In a robot's shoulder, the wave generator of a strain wave gear slides onto a plain motor shaft. A key carries the torque; this part must keep the generator from moving along the shaft.

1. Shaft: 14 mm, with an M5 thread in its end.
2. Wave generator: hub of 28 mm outside diameter, its face flush with the shaft's end, with two M3 threads opposite each other on a 21 mm circle.
3. The gear pushes the generator along the shaft with about 100 N at peak torque, in either direction.
4. Screw heads of the gear's output turn 17 mm beyond the shaft's end. This part and its own screws must stay within 12 mm.
5. It runs in grease at up to 3,000 rpm in normal work.
6. 400 a year.

The push comes from both sides, so a washer that only caps the shaft would hold one way. This one is screwed to both pieces. Pulled outward, the generator is held by the M5 screw in the shaft. Pushed toward the motor, it hangs on the two M3 screws, about 50 N each, while the washer rests on the shaft's end.

It is a 2.5 mm disc of 28 mm, the same as the hub, turned from C45 steel. The holes are 5.5 mm in the middle and two of 3.4 mm on the 21 mm circle, which leaves 3.5 mm between the cap heads. With a 5 mm head the stack is 7.5 mm high, inside the 12 mm allowed. All holes lie symmetrically, so it runs in balance.

The model, in build123d:

```python
"""Shoulder end washer."""

import math
from dataclasses import dataclass
from types import SimpleNamespace
from build123d import *

SHOULDER_RANGE = 120
DRAFT = 1  # degrees, on castings and hood
CLEAR = {3: 3.4, 4: 4.5, 5: 5.5, 6: 6.6, 8: 9}
MOTOR_200 = SimpleNamespace(side=60, length=110, flange=8, pilot=50, pilot_h=3, circle=70, screw=5, shaft=14, shaft_l=30, key=5, end_screw=5, brake=False)
BEARING_W = 13
WASHER_T = 2.5
ARM_GAP = 0.5
HUB_WALL = 26.5
CAM_HUB_WALL = 7
FLAG_T = 4


@dataclass(eq=False)
class Stop:
    """A sleeved bolt on the ring runs in a groove of the arm. A lug ends the groove, with a urethane pad on each side."""

    swing: float  # degrees each way
    margin: float  # degrees past that, where the sleeve meets a pad
    circle: float
    bolt_at: float  # degrees on the ring; the lug lies opposite
    bolt: int
    sleeve_d: float
    sleeve_h: float
    groove_w: float
    groove_h: float
    lug: float  # degrees from the lug's middle to the centre of each end of the groove
    pad_w: float
    keeper: float  # degrees from the lug's middle to each end of the pads' keeper


@dataclass(eq=False)
class Home:
    """A half ring on the hub passes a sensor in the housing's wall, which is set from outside. The ring's edge marks the middle of the range."""

    flag_d: float
    bevel: float  # of the flag's rim, where the sensor looks at it aslant
    tilt: float  # degrees, of the sensor from the level
    seat: float  # from the flag to the face under the sensor's lock nut


@dataclass(eq=False)
class Joint:
    """A strain wave joint. z = 0 is the housing's face, +z points to the arm that it turns, +x to the middle of its range."""

    bore: float  # crossed roller bearing
    outside: float
    sunk: float  # the bearing's depth in the housing
    ring_d: float
    ring_h: float
    ring_circle: float
    stop: Stop
    home: Home
    arm_screw: int
    arm_circle: float
    cup_d: float
    cup_l: float
    cup_boss: float
    cup_screw: int
    cup_circle: float
    pilot: float
    spline_d: float
    spline_w: float
    spline_screw: int
    spline_circle: float
    web_d: float
    web: float  # between the circular spline and the motor flange
    flange_t: float
    motor: SimpleNamespace

    def __post_init__(self):
        self.hub_face = BEARING_W - self.sunk
        self.arm_face = self.ring_h + ARM_GAP
        self.cup_top = -self.sunk - 7
        self.spline_seat = self.cup_top - self.cup_l
        self.flange_seat = self.spline_seat - self.web
        self.motor_face = self.flange_seat - self.flange_t
        self.cam_top = self.motor_face + self.motor.shaft_l
        self.cam_hub = self.motor.shaft + 2 * CAM_HUB_WALL
        self.arm_seat = self.hub_face + HUB_WALL
        self.flag_low = self.cup_top - FLAG_T / 2


SHOULDER_STOP = Stop(swing=SHOULDER_RANGE, margin=1.5, circle=97, bolt_at=135, bolt=8, sleeve_d=13, sleeve_h=8, groove_w=15, groove_h=17, lug=18, pad_w=10, keeper=26)
SHOULDER_HOME = Home(flag_d=84, bevel=0, tilt=0, seat=10)
SHOULDER = Joint(bore=70, outside=100, sunk=16, ring_d=121, ring_h=14.5, ring_circle=109, stop=SHOULDER_STOP, home=SHOULDER_HOME, arm_screw=6, arm_circle=46,
                 cup_d=61.4, cup_l=40, cup_boss=40, cup_screw=5, cup_circle=30, pilot=20,
                 spline_d=85, spline_w=10, spline_screw=4, spline_circle=75, web_d=65, web=11, flange_t=9, motor=MOTOR_200)


def lean(height, angle=DRAFT):
    return height * math.tan(math.radians(angle))


def polar(r, angle, x=0, y=0):
    return x + r * math.cos(math.radians(angle)), y + r * math.sin(math.radians(angle))


def circle(d, count, start=0, x=0, y=0):
    return [polar(d / 2, start + 360 * k / count, x, y) for k in range(count)]


def up(z):
    return Plane.XY.offset(z)


def polygon(points, r=0):
    area = sum(a[0] * b[1] - b[0] * a[1] for a, b in zip(points, points[1:] + points[:1]))
    with BuildSketch() as sketch:
        Polygon(*(points if area > 0 else points[::-1]), align=None)
        if r:
            fillet(sketch.vertices(), r)
    return sketch.sketch


def spin(points, mode=Mode.ADD, x=0):
    """Revolves a half section (r, z) about an upright axis."""
    revolve(Pos(x, 0, 0) * Plane.XZ.location * polygon(points), Axis((x, 0, 0), (0, 0, 1)), mode=mode)


def stepped(z, *steps, edge=0.5, bore=False):
    """The line (r, z) of a turned outside or bore, from steps (diameter, up to z); edges that stand out are chamfered."""
    way, line = -1 if bore else 1, []
    for k, (d, top) in enumerate(steps):
        proud = [not 0 <= n < len(steps) or way * (d - steps[n][0]) > 2 * edge for n in (k - 1, k + 1)]
        r = d / 2
        line += [(r - way * edge, z), (r, z + edge)] if edge and proud[0] else [(r, z)]
        line += [(r, top - edge), (r - way * edge, top)] if edge and proud[1] else [(r, top)]
        z = top
    return line


@dataclass
class Section:
    """A turned piece: its outside and its bore, both from the bottom up."""

    outside: list
    bore: list = None

    def spin(self):
        spin(self.outside + (self.bore[::-1] if self.bore else [(0, self.outside[-1][1]), (0, self.outside[0][1])]))


@dataclass
class Holes:
    """Like holes in one face, whose z points out of the metal. Threads are drawn at their major diameter."""

    face: Plane
    spots: list
    d: float
    depth: float
    blind: bool = False
    pitch: float = 0
    reamed: bool = False
    counterbore: tuple = ()  # diameter, depth
    countersink: float = 0
    point: float = 140  # of the drill

    @property
    def drill_d(self):
        return round(self.d - (self.pitch or 0.2 * self.reamed), 1)

    @property
    def drill_depth(self):
        """To the end of the full diameter."""
        return self.depth + self.blind * (round(2 * self.pitch, 1) or self.reamed)

    def places(self, lift=0):
        return [self.face.location * Pos(x, y, lift) for x, y in self.spots]

    def threads(self):
        return [{"male": False, "d": self.d, "pitch": self.pitch, "from": p.position, "to": (p * Pos(0, 0, -self.depth)).position} for p in self.places()]

    def shape(self):
        r, core = self.d / 2, self.drill_d / 2
        line = [(r, 0)]
        if self.counterbore:
            line = [(self.counterbore[0] / 2, 0), (self.counterbore[0] / 2, -self.counterbore[1]), (r, -self.counterbore[1])]
        if self.countersink:
            line = [(self.countersink / 2, 0), (r, r - self.countersink / 2)]
        line += [(r, -self.depth)]
        if self.blind and core < r:
            line += [(core, -self.depth), (core, -self.drill_depth)]
        with BuildPart() as hole:
            spin([(0, 0), *line, (0, -self.drill_depth - self.blind * lean(core, 90 - self.point / 2))])
        return hole.part


def passing(face, spots, size, depth, **mouth):
    return Holes(face, spots, CLEAR[size], depth, **mouth)


def drill(*groups):
    for holes in groups:
        shape = holes.shape()
        with Locations(*holes.places()):
            add(shape, mode=Mode.SUBTRACT)


def turned_piece(section, *holes):
    with BuildPart() as piece:
        section.spin()
        drill(*holes)
    return piece.part


def washer_section(j):
    return Section(stepped(0, (j.cam_hub, WASHER_T), edge=0.3), stepped(0, (CLEAR[j.motor.end_screw], WASHER_T), edge=0, bore=True))


def cam_screws(j):
    return circle(j.cam_hub - CAM_HUB_WALL, 2, 90)


def washer_holes(j):
    """The washer is screwed to the wave generator and to the shaft's end, and so holds the one both ways on a plain shaft."""
    return passing(up(WASHER_T), cam_screws(j), 3, WASHER_T)


result = turned_piece(washer_section(SHOULDER), washer_holes(SHOULDER))
```
